A small stand holds a dispensing nozzle over a dish on the laboratory bench. This part is its base.
- Upright: a 12 mm rod that ends in an M10 × 1.5 thread, 16 mm long, below a square shoulder. It rises 255 mm and weighs 0.24 kg.
- Clamp, arm and nozzle weigh 0.2 kg together. Their centre of mass can be 75 mm from the upright, in any direction, and 245 mm above the bench.
- The stand must not tip on a 10° slope.
- As set up, the nozzle's axis is 129 mm from the upright, and a 100 mm dish stands centred under it on the bench.
- It rests on bought rubber pads, 16 mm across and 3 mm high.
- At most 1.8 kg.
- Wiped with 70% ethanol.
- 3,000 a year.

The base needs weight and spread, but not where the dish stands. Its rear toes reach 102 mm from the upright. A round base of that radius would leave 27 mm beside the nozzle's axis, and the dish needs 50 mm. A V with three toes leaves 58 mm, and three pads don't rock.

I sand-cast it in iron: cheap weight from simple patterns. About 155 cm³ at 7.2 g/cm³ gives 1.1 kg.

With the arm over a long side, the load shifts the centre of mass by 0.2 × 75 / 1.54 = 10 mm. The tipping line is 35 mm from the upright, so 25 mm remains. At a height of about 65 mm that allows roughly 20°.

The casting is 20 mm high and hollow below, with 6 mm walls and an 8 mm top. A solid boss takes the M10 thread, and a spot face 16 mm across seats the rod's shoulder squarely. Powder coating keeps the iron from rusting.

The model, in build123d:

```python
"""Foot."""

from build123d import *

CUT = Mode.SUBTRACT
ADD = Mode.ADD
DRAFT = 0.6
FOOT_TOES = [(0, -60), (63, 55), (-63, 55)]
FOOT_R = 18
FOOT_H = 20
FOOT_NOTCH = 13
FOOT_WALL = 6
SEAT_D, SEAT_DEPTH = 16, 1.5
ROD_THREAD = 10


def prism(outline, z0, z1, mode=ADD, taper=DRAFT, on=Plane.XY):
    """An outline at z0, drawn out to z1; it narrows on the way by its draft."""
    way, solids = Vector(0, 0, z1 - z0), []
    for face in outline.faces():
        solid = Solid.extrude(face, way)
        if taper:
            solid = solid.draft(solid.faces().filter_by(lambda f: abs(f.normal_at().Z) < 0.5), Plane((0, 0, 0), z_dir=way), taper)
        solids.append(on.offset(z0) * solid)
    add(solids, mode=mode)


def pins(places, d, z0, z1, mode=ADD, taper=DRAFT, on=Plane.XY):
    """Round bosses or holes, d across at z0."""
    with BuildSketch() as circles:
        with Locations(*places):
            Circle(d / 2)
    prism(circles.sketch, z0, z1, mode, taper, on)


def foot_outline(inset=0):
    r = FOOT_R - inset
    with BuildSketch() as outline:
        with BuildLine():
            apex, right, left = FOOT_TOES
            FilletPolyline(right, (0, FOOT_NOTCH - FOOT_R - 9), left, radius=12 + FOOT_R)
            Polyline(left, apex, right)
        make_face()
        offset(amount=r)
    return outline.sketch


def foot_hollow():
    """Under the foot, between its toes and the upright's boss."""
    with BuildPart() as hollow:
        with BuildSketch(mode=Mode.PRIVATE) as plan:
            add(foot_outline(FOOT_WALL))
            with Locations(*FOOT_TOES, (0, 0)):
                Circle(FOOT_R - 3, mode=CUT)
            fillet(plan.vertices().filter_by(lambda v: min(abs(v.distance_to((*p, 0)) - FOOT_R + 3) for p in (*FOOT_TOES, (0, 0))) < 0.01), 4)
        prism(plan.sketch, 0, FOOT_H - 8, taper=3)
        fillet(hollow.edges().group_by(Axis.Z)[-1], 2.5)
    return hollow.part


machined = True

with BuildPart() as foot:
    prism(foot_outline(), 0, FOOT_H, taper=3)
    fillet(foot.edges().group_by(Axis.Z)[-1], 4)
    add(foot_hollow(), mode=CUT)
    pins(FOOT_TOES, 16, FOOT_H, FOOT_H - 1.2, CUT, 50)
    if machined:
        pins([(0, 0)], SEAT_D, FOOT_H, FOOT_H - SEAT_DEPTH, CUT, 0)
        pins([(0, 0)], ROD_THREAD, 0, FOOT_H, CUT, 0)

result = foot.part
```
